Under the lid of a steam steriliser hangs a thin metal bellows, closed at its lower end by a round foot. It needs a guard that also limits how far it can stretch.

- The bellows and its foot are 37 mm in diameter. They hang from the flat underside of a stainless 304 boss, 113.7 mm across, with their axis 33 mm from the boss's centre.
- At rest the foot's lower face is 39 mm below the boss. It must be stopped there, and be free to rise 5 mm.
- When the chamber cools, a vacuum of up to 1 bar pulls the foot down: 0.1 x 616 mm² = 62 N.
- Glassware must not knock the bellows when the lid is swung across. The swing carries the bellows square to the line from the boss's centre to its axis. Steam must reach it freely, and water must run off.
- The raised lid swings over the chamber's edge, which is then 62 mm below the boss.
- Steam to 126 °C, monthly descaling.
- 2,000 a year.

A stirrup of sheet metal stops the foot of the bellows, guards the bellows across its full width and leaves two sides open to steam. I cut it from 2 mm stainless 304, bend it twice into a U and weld its ends to the boss, one leg ahead of the bellows and one behind it as the lid swings.

The strip is 40 mm wide, so the legs cover all of the bellows' 37 mm, with 1.5 mm over on each side. A 14 mm strip would stop the foot too, but glassware could knock the 11.5 mm that it left bare on each side. A 20 mm hole in the middle of the bottom lets steam under the foot and water out. The outer corners of the legs overhang the boss by 2 mm, where nothing is in their way.

The legs are 46 mm apart inside, which leaves 4.5 mm on each side of the bellows. They are 41 mm high over the outside, so the inner face of the bottom lies exactly 39 mm below the boss, under the foot. The lowest point passes the chamber's edge with 21 mm to spare.

Both bends have an inner radius of 2 mm, equal to the sheet, and the bottom stays flat across the foot's full diameter.

Even if the 62 N of the vacuum pressed on the middle of a freely supported bottom, the moment would be 62 x 46 / 4 = 713 N mm. The hole leaves a section of 20 x 2 mm there, on which that is 53 MPa, about a quarter of the yield strength.

CAD program (FreeCAD, mm):

```python
"""Bellows strap. It guards the bellows, and stops its foot when the chamber cools to a vacuum.

z = 0 is the strap's underside and the boss is at z = 41; the bellows' axis is x = y = 0, and the lid swings along y.
"""

import FreeCAD as App
import Part
from FreeCAD import Vector

BOLT_FOOT = 3
BELLOWS_L = 36
STRAP_W = 40  # covers the bellows' 37
STRAP_SPAN = 50
STRAP_T = 2
STRAP_HOLE = 20  # lets steam under the foot and water out


def strip(length, t, half, height):
    """Sheet bent to a U at an inner radius t, along x; half and height are those of its outside."""
    points = [
        (-half, height), (-half, 0), (half, 0), (half, height),
        (half - t, height), (half - t, t), (-half + t, t), (-half + t, height),
    ]
    corners = [Vector(-length / 2, y, z) for y, z in points]
    part = Part.Face(Part.makePolygon(corners + corners[:1])).extrude(Vector(length, 0, 0))
    for y, z, radius in ((half, 0, 2 * t), (half - t, t, t)):
        bends = [
            e for e in part.Edges
            if abs(abs(e.CenterOfMass.y) - y) < 1e-4 and abs(e.CenterOfMass.z - z) < 1e-4
        ]
        part = part.makeFillet(radius, bends)
    return part


half, height = STRAP_SPAN / 2, STRAP_T + BOLT_FOOT + BELLOWS_L

hole = Part.makeCylinder(STRAP_HOLE / 2, 3 * STRAP_T, Vector(0, 0, -STRAP_T))

result = strip(STRAP_W, STRAP_T, half, height).cut(hole)
Part.show(result)
```
